Behind a service robot's neck, the notch in its chest shell leaves an opening that shows the inside. A small cover is to close it against dust and cleaning cloths. The notch is 87 mm wide. The cover rests on the top edge of the chest's back plate, 7.94 mm thick, which has M3 threads at ±28 mm from the mid-plane, midway through its thickness. The shell's top lies about 3 mm above that edge, and falls 2° toward the front. Measured from the plate's rear face, the column stands 8 mm behind, and the neck, leaning back as far as it goes, comes to 48 mm ahead. Upright, it stands 63 mm ahead. It nods about an axis 100 mm ahead and 33 mm below the plate's top edge, and its foot is rounded to R37 about that axis. It carries nothing but a hand's push, indoors; 300 a year.

Nothing here is loaded, or curved but for one straight bend, so it is cut flat from 3 mm ABS sheet, 86 by 87.5 mm, and bent hot along a line, without a mould. That thickness brings it level with the shell at the plate, and ABS takes the same paint. As the shell falls toward the front, the cover stands 1 mm proud there, where the bend rounds its front edge; its other upper edges are drawn sharp, and are to be rounded to R1 after cutting, so that no cloth catches.

It is 86 mm wide, which leaves 0.5 mm on each side in the notch. From the plate's rear face its top reaches 40 mm forward and 2 mm back. The leaning neck then clears the bend by 7 mm, and the column clears the rear edge by 6 mm. The rear corners are rounded to R2.

Two countersunk M3 screws hold it along the plate's edge. Their heads need 1.9 mm of the 3 mm, so they lie flush and a cloth does not catch.

A flat cover alone does not close the opening: with the neck upright, 23 mm stay open ahead of it, and dust and a cloth's corner get in. So the sheet bends down at its front edge into an apron, 48 mm long on its outside and leaning 25° from the vertical toward the neck. The apron ends 39.7 mm behind the nod axis and 7.5 mm below it, which is 40.4 mm from it. That leaves 3.4 mm to the neck's round foot, and 3 mm when the neck leans back. Past the apron's two ends the way into the chest would still be open, so each end also has an upright cheek of the same sheet, glued on flush with the cover's side. It reaches up to the level of the cover's underside, and from the apron forward to 40 mm from the nod axis, which leaves 3 mm to the round foot; its two thin tips are cut blunt. The cheeks stand 80 mm apart, and the leaning neck, 75 mm wide there, passes between them.

The nodding foot needs that slit. At the upright neck's two rounded corners it widens to 8 mm, and fine dust can still drift in. The cover goes in from above, with the head nodded forward.

The model, in CadQuery:

```python
"""Nape cover."""

import math
import cadquery as cq


def sin(degrees):
    return math.sin(math.radians(degrees))


def cos(degrees):
    return math.cos(math.radians(degrees))


def tan(degrees):
    return math.tan(math.radians(degrees))


COVER = 3  # thickness of the sheet
CLEAR = {2.5: 2.7, 3: 3.4, 4: 4.5, 5: 5.5, 6: 6.6, 8: 9}  # clearance holes
SUNK_HEAD = {3: (6.72, 2), 4: (8.96, 2.5), 8: (17.92, 5)}  # ISO 10642: diameter, key
NOTCH_HALF = 43.5
BACK_PLATE = 7.94
FRONT = -40  # where the sheet bends down
APRON, APRON_LEAN = 48, 25  # length on its outside, and degrees from the vertical
NOD_AXIS, NECK_ROOM = (-100, -33), 40  # y and z of the head's nod axis, and the radius kept free round it
CHEEK_FRONT = -74  # cuts the cheeks' upper tips blunt


def on_apron(down, deep=0):
    """A point (y, z) of the apron: so far down its outside, and so deep in its sheet."""
    return (FRONT - down * sin(APRON_LEAN) + deep * cos(APRON_LEAN), COVER - down * cos(APRON_LEAN) - deep * sin(APRON_LEAN))


half, low = NOTCH_HALF - 0.5, on_apron(APRON - 4, COVER / 2)
inner_bend = FRONT + COVER * tan((90 - APRON_LEAN) / 2)

cover = (
    cq.Workplane("YZ")
    .polyline([(2, 0), (2, COVER), (FRONT, COVER), on_apron(APRON), on_apron(APRON, COVER), (inner_bend, 0)])
    .close()
    .extrude(half, both=True)
    .edges("|Z")
    .fillet(2)  # rear corners
    .edges(cq.selectors.NearestToPointSelector((0, FRONT, COVER)))
    .fillet(2 * COVER)
    .edges(cq.selectors.NearestToPointSelector((0, inner_bend, 0)))
    .fillet(COVER)
)

# cheeks, glued on the apron
cheek = (
    cq.Workplane("YZ", origin=(half - COVER, 0, 0))
    .polyline([(FRONT, 0), low, (CHEEK_FRONT, low[1]), (CHEEK_FRONT, 0)])
    .close()
    .extrude(COVER)
)
cover = cover.union(cheek).union(cheek.mirror("YZ"))

# room of the neck's foot
neck_room = (
    cq.Workplane("XY")
    .box(2 * NOTCH_HALF, 2 * NECK_ROOM, 2 * NECK_ROOM)
    .edges("|X")
    .fillet(NECK_ROOM - 0.1)
    .translate((0, *NOD_AXIS))
)
cover = cover.cut(neck_room)

# holes for ISO 10642 screws, whose heads lie flush
result = (
    cover.copyWorkplane(cq.Workplane("XY", origin=(0, 0, COVER)))
    .pushPoints([(-28, -BACK_PLATE / 2), (28, -BACK_PLATE / 2)])
    .cskHole(CLEAR[3], SUNK_HEAD[3][0], 90)
)
```
